Inside a GL45 screw cap, a cushion supplies the spring force that keeps a glass tube sealed; a thin inert film, 0.25 mm thick, covers its face and keeps the sample off it. Taking the cap's roof as datum, there is a plain pocket 42.2 mm in diameter and 2.5 mm deep, then a thread with 42.3 mm crests. A ring 0.5 mm high and 2 mm wide, of 37.75 mm mean diameter, stands down from the roof. With the cap tight, the glass rim lies 3.25 mm below the roof. The cushion must stay in the cap when it is opened, recover after each closing, and stand steam at 121 °C and dry air at 180 °C. Yearly need: 6,000.

Silicone springs back after squeezing and stands both the steam and the 180 °C air. The cushion is a plain disc, die-cut cold from cured sheet, so no moulding shrinkage enters its size.

Its 3 mm thickness and the 0.25 mm film just fill the space between roof and rim. The roof's ring then bites 0.5 mm into it, a squeeze of 17%, only where the rim stands opposite.

The 43 mm diameter does two jobs. It is 0.8 mm over the pocket, so the disc holds itself by 0.4 mm a side. It is also 0.7 mm over the thread crests, so a disc that works loose is still caught by the last turn of thread.

The model, in CadQuery:

```python
"""Liner. Silicone cushion: the spring of the seal."""

import cadquery as cq

LINER_D = 43
LINER_T = 3
diameter = LINER_D
thickness = LINER_T

result = cq.Workplane("XY").circle(diameter / 2).extrude(thickness)
```
